A live faceplate has to be centred on an earthed gearbox output without any current passing between them. The output has a 60 mm recess, 4 mm deep. From its face, a 3 mm insulating disc with a 60.2 mm hole comes next, and then the faceplate, with a 60 mm bore 8.3 mm deep. Clamping screws elsewhere carry the working loads, so this part only holds the faceplate's 210 N until they are tight. It sits in a dry, closed joint near a welding arc, at welding voltage. The yearly need is 240.

The part must insulate, hold its size and take a light load, which suits cotton-phenolic laminate. Turned from laminate tube and parted off, it needs no mould at 240 a year.

It is a plain ring, 59.96 mm outside, so it slides into both 60 mm seats with 0.04 mm of play. Its length is 4 + 3 + 8 = 15 mm: it fills the output's recess, crosses the disc and enters the faceplate by 8 mm. The faceplate's bore is 0.3 mm deeper, so the clamping force goes through the disc and never through this ring.

The 30 mm bore leaves a 15 mm wall, stiff enough to keep round. Both outer edges have 0.5 mm chamfers to start them in their seats.

The part in CadQuery (millimetres):

```python
"""Insulating pilot. Centres the faceplate on the reducer's output."""

import cadquery as cq

SPIGOT_PLAY = 0.04  # off the shaft of a locating fit
DISC_T = 3
PILOT_D = 60
PILOT_BORE = 30
PILOT_IN = 4
PILOT_OUT = 8
PILOT_L = PILOT_IN + DISC_T + PILOT_OUT

outside = PILOT_D - SPIGOT_PLAY
pilot = (
    cq.Workplane("XY")
    .circle(outside / 2)
    .extrude(PILOT_L)
    .faces("<Z or >Z")
    .edges()
    .chamfer(0.5)
    .cut(cq.Workplane("XY").circle(PILOT_BORE / 2).extrude(PILOT_L))
)

result = pilot
```
